In a robot's gripper one finger is driven by a servo, and the other must mirror it. This part is the root of the second finger.

Origin on its pivot, finger toward -y when straight:

- Pivot: flanged ball bearing, 3 x 8 x 4 mm.
- Partner: a gear segment on the driven finger, 28 mm away toward -x, module 2.5, 11 teeth to the full circle, 20 degree pressure angle, root radius 11 mm, same sheet plane.
- Travel: 56 degrees, from 6 inward to 50 outward.
- Finger blades: a stack behind this part, starting 21.3 mm from the pivot, with 3.2 mm holes at (1.8, -25) and (3, -32.3).
- When the servo stalls, up to 1.08 N m passes through the teeth: half of that when both fingers grip, all of it when this finger alone is held.
- Some backlash is acceptable; jamming is not.
- No lubrication, indoors, 2,000 a year.

Gear and finger root are one flat piece, so nothing between them can slip. I cut it by laser from 1.9 mm 5052-H32; teeth of module 2.5 are coarse enough to come straight from the cut.

The pitch radius is 13.75 mm, so two gears would run at 27.5 mm. At 28 mm they have backlash, which keeps cut teeth from jamming. I make the tips a little long, 16.5 mm in radius, to win back contact; they still clear the partner's root by 0.5 mm.

Travel of 56 degrees is 1.7 tooth pitches. Six teeth cover it with some to spare.

At stall, with this finger alone held, the tooth force is 1.08 / 0.01375 = 79 N. At the tip it bends a root about 3.5 mm thick: 79 x 5.5 / (1.9 x 3.5² / 6) = 112 MPa, which the sheet takes: it yields at 160 MPa or more.

The bearing's seat is reamed to 7.99 mm. An arm runs down to y = -38 and holds the blades by two screws 7.4 mm apart, so they can't turn. A round hole lightens it.

CAD program (FreeCAD, mm):

```python
"""Root of the second finger, drawn from behind: the blades lie on the face at z = T."""

import FreeCAD as App
import Part
from FreeCAD import Vector
from math import acos, cos, degrees, radians, sin, tan

T = 1.9
M3_CLEAR = 3.2
PIVOT_SEAT = 7.99  # reamed; any tighter would bind the balls
MODULE, TEETH, SHIFT, TOOTH_W, ROOT_R, PRESSURE_ANGLE = 2.5, 11, 0.1, 4, 11, 20  # backlash 0.1 to 0.45, contact ratio over 1.1
TIP_CROWN = 0.3
FINGER_BOLTS, FINGER_SCREW = [(1.8, -25), (-1.6, -53)], (3, -32.3)

Z = Vector(0, 0, 1)


def outline(*corners):
    """A polygon through corners (x, y) or (x, y, radius)."""
    points = [Vector(c[0], c[1], 0) for c in corners]
    bends = []
    for i, corner in enumerate(corners):
        point = points[i]
        if len(corner) == 2:
            bends.append((point,))
            continue
        radius = corner[2]
        back = (points[i - 1] - point).normalize()
        ahead = (points[(i + 1) % len(points)] - point).normalize()
        half = back.getAngle(ahead) / 2
        inward = (back + ahead).normalize()
        setback = radius / tan(half)
        bends.append((
            point + back * setback,
            point + inward * (radius / sin(half) - radius),
            point + ahead * setback,
        ))

    edges = []
    for bend, following in zip(bends, bends[1:] + bends[:1]):
        if len(bend) == 3:
            edges.append(Part.Arc(*bend).toShape())
        edges.append(Part.LineSegment(bend[-1], following[0]).toShape())
    return Part.Face(Part.Wire(edges))


def polar(radius, angle):
    return Vector(radius * cos(radians(angle)), radius * sin(radians(angle)), 0)


def tooth():
    """One involute tooth along +x, its flanks as arcs, with a round tip."""
    pitch_r = MODULE * TEETH / 2
    base_r, tip_r = pitch_r * cos(radians(PRESSURE_ANGLE)), pitch_r + MODULE * (1 + SHIFT)

    def flank(radius):
        angle, pressure = acos(base_r / radius), radians(PRESSURE_ANGLE)
        return polar(radius, degrees(TOOTH_W / 2 / pitch_r + tan(pressure) - pressure - tan(angle) + angle))

    base, middle, top = flank(base_r), flank((base_r + tip_r) / 2), flank(tip_r - TIP_CROWN)
    root = base * ((ROOT_R - 1) / base_r)
    root_2, base_2, middle_2, top_2 = [Vector(p.x, -p.y, 0) for p in (root, base, middle, top)]
    return Part.Face(Part.Wire([
        Part.LineSegment(root_2, base_2).toShape(),
        Part.Arc(base_2, middle_2, top_2).toShape(),
        Part.Arc(top_2, Vector(tip_r, 0, 0), top).toShape(),
        Part.Arc(top, middle, base).toShape(),
        Part.LineSegment(base, root).toShape(),
        Part.LineSegment(root, root_2).toShape(),
    ]))


def sector_blank(first_tooth):
    """Six teeth, from first_tooth on, and the arm that carries a finger."""
    # the cylinder's seam is turned into the arm
    hub = Part.makeCylinder(ROOT_R, T).rotated(Vector(0, 0, 0), Z, -90)
    one_tooth = tooth().extrude(Z * T)
    teeth = [one_tooth.rotated(Vector(0, 0, 0), Z, first_tooth + i * 360 / TEETH) for i in range(6)]
    arm = outline((-8.2, -5), (0, 0), (10.3, -2), (10.5, -8.5, 4), (12.7, -17, 4), (7.6, -36.7, 2), (-0.6, -38.2, 2))
    blank = hub.multiFuse(teeth + [arm.extrude(Z * T)]).removeSplitter()

    blank = blank.cut(Part.makeCylinder(4.7, T + 2, Vector(5.5, -17.3, -1)))
    for x, y in (FINGER_BOLTS[0], FINGER_SCREW):
        blank = blank.cut(Part.makeCylinder(M3_CLEAR / 2, T + 2, Vector(x, y, -1)))
    return blank


sector = sector_blank(180 - 4.5 * 360 / TEETH)
sector = sector.cut(Part.makeCylinder(PIVOT_SEAT / 2, T + 2, Vector(0, 0, -1)))

result = sector
Part.show(result)
```
